Fastest wheel in a hobby servo's train: 3,140 rpm, and about 0.03 N m when stalled. It turns freely on a fixed 1.5 mm steel pin. Heights are from the gear deck, where a pad 3.6 across and 0.2 high carries it.

The brass motor pinion is 9 mm away: 10 teeth, module 0.3, 20 degrees, shifted +0.4, tip 3.8, height -0.2 to 1.5. The ratio is 5 : 1. A cowl over that pinion overhangs the mesh, with its underside at 1.8, and the gear slides in beneath it before the pin is fitted.

On the same side and at the same distance it drives a glass-filled wheel: 37 teeth, module 0.4, 20 degrees, shifted -0.6, thinned by 0.1 module, tip 15.12, height 1.45 to 3.35. That wheel drops into mesh from above. Another gear on the same pin stands on top of ours at height 3.6.

Backlash is 0.045 in each mesh. The brass must not wear. We need 100,000 a year.

Speed and a brass partner decide the material. Glass fibres would grind the pinion, and the loads are light: 0.03 N m is 4 N at a 7.5 mm radius and 19 N at 1.6 mm. So the gear is unfilled acetal, injection moulded.

The wheel has 50 teeth and is only 1 mm thick. Its top lies at height 1.2, which leaves 0.6 mm under the cowl for sliding it in and 0.25 mm under the driven wheel.

The 8-tooth pinion on top brings the whole gear to 3.4 mm, so its upper end lies at 3.6, where the next gear stands. Its teeth are shifted outward and slightly thickened, 0.82 mm at the pitch circle, and about 0.56 mm of acetal is left between root and bore. A 0.2 mm chamfer on their upper ends guides the driven wheel in.

The bore is 1.56 mm, so it still runs free on a 1.5 mm pin after moulding scatter.

CAD program (FreeCAD, mm):

```python
"""First gear. z = 0 is its underside, 0.2 above the deck; the constants that end in _Z count from the base of the servo's case."""

import math

import FreeCAD as App
import Part
from FreeCAD import Vector


class Stage:
    def __init__(self, module, pinion, wheel, angle, shift, bias, backlash, tip_d, form_d):
        self.module = module
        self.pinion = pinion
        self.wheel = wheel
        self.angle = angle
        self.shift = shift
        self.bias = bias
        self.backlash = backlash
        self.tip_d = tip_d
        self.form_d = form_d


LEAD_IN = 0.3
STAGE_1 = Stage(0.3, 10, 50, 20, 0.4, 0, 0.045, (3.8, 15.36), (2.82, 14.36))
STAGE_2 = Stage(0.4, 8, 37, 20, 0.6, 0.1, 0.045, (4.38, 15.12), (3.01, 13.97))
TOOTH_LEAD_IN = 0.2  # on the ends of the teeth that slide into mesh


def pinion_tip_r(stage):
    return stage.tip_d[0] / 2


DECK_Z = 21  # its upper face
THRUST_PAD_H = 0.2
GEAR_BORE = 1.56
FIRST_FACE = 1
SECOND_FACE = 1.9
GEAR_GAP = 0.25
FIRST_Z = DECK_Z + THRUST_PAD_H
SECOND_Z = FIRST_Z + FIRST_FACE + GEAR_GAP
THIRD_Z = SECOND_Z + SECOND_FACE + GEAR_GAP


def tan(degrees):
    return math.tan(math.radians(degrees))


def polar(r, degrees, z):
    return Vector(r * math.cos(math.radians(degrees)), r * math.sin(math.radians(degrees)), z)


def spline(points):
    curve = Part.BSplineCurve()
    curve.interpolate(points)
    return curve.toShape()


def gear_outline(stage, teeth, sense, tip_d, form_d, first_tooth, z):
    """Involute teeth with one round, tangent to both flanks, in each root; sense is 1 for the pinion and -1 for the wheel.
    One tooth points along the angle first_tooth."""
    pitch_r, tip_r, form_r, step = stage.module * teeth / 2, tip_d / 2, form_d / 2, 360 / teeth
    base_r = pitch_r * math.cos(math.radians(stage.angle))
    thickness = stage.module * (math.pi / 2 + sense * (2 * stage.shift * tan(stage.angle) + stage.bias)) - stage.backlash / 2

    def pressure(r):
        return math.acos(min(base_r / r, 1))

    def involute(r):
        return math.tan(pressure(r)) - pressure(r)

    def half_angle(r):
        return math.degrees(thickness / (2 * pitch_r) + involute(pitch_r) - involute(r))

    half_gap = math.radians(step / 2 - half_angle(form_r))
    root_r = form_r * (math.cos(pressure(form_r)) - math.sin(half_gap)) / math.cos(pressure(form_r) + half_gap)
    flank = [form_r + (tip_r - form_r) * (k / 5) ** 1.5 for k in range(6)]
    tooth = [
        spline([polar(r, -half_angle(r), z) for r in flank]),
        Part.Arc(polar(tip_r, -half_angle(tip_r), z), Vector(tip_r, 0, z), polar(tip_r, half_angle(tip_r), z)).toShape(),
        spline([polar(r, half_angle(r), z) for r in reversed(flank)]),
        Part.Arc(polar(form_r, half_angle(form_r), z), polar(root_r, step / 2, z), polar(form_r, step - half_angle(form_r), z)).toShape(),
    ]
    edges = [edge.rotated(Vector(0, 0, 0), Vector(0, 0, 1), first_tooth + k * step) for k in range(teeth) for edge in tooth]
    return Part.Face(Part.Wire(edges))


def pinion_outline(stage, toward, z):
    """A stage's pinion, with a tooth toward its wheel."""
    return gear_outline(stage, stage.pinion, 1, stage.tip_d[0], stage.form_d[0], toward, z)


def wheel_outline(stage, toward, z):
    """A stage's wheel, with a gap toward its pinion."""
    return gear_outline(stage, stage.wheel, -1, stage.tip_d[1], stage.form_d[1], toward + 180 / stage.wheel, z)


def tooth_chamfer(tip_r, size, z, way):
    """The ring that a chamfer takes off the tips of teeth that end at z; way is 1 at an upper end and -1 at a lower one."""
    base = Vector(0, 0, min(z, z - 2 * way * size))
    ring = Part.makeCylinder(tip_r + size, 2 * size, base)
    return ring.cut(Part.makeCone(tip_r + way * size, tip_r - way * size, 2 * size, base))


height = THIRD_Z - FIRST_Z
wheel = wheel_outline(STAGE_1, 180, 0).extrude(Vector(0, 0, FIRST_FACE))
pinion = pinion_outline(STAGE_2, 180, FIRST_FACE).extrude(Vector(0, 0, height - FIRST_FACE))
gear = wheel.fuse(pinion).removeSplitter()
gear = gear.cut(tooth_chamfer(pinion_tip_r(STAGE_2), TOOTH_LEAD_IN, height, 1))
gear = gear.cut(Part.makeCylinder(GEAR_BORE / 2, height))
gear = gear.cut(Part.makeCone(GEAR_BORE / 2, (GEAR_BORE + LEAD_IN) / 2, LEAD_IN / 2, Vector(0, 0, height - LEAD_IN / 2)))

result = gear
Part.show(result)
```
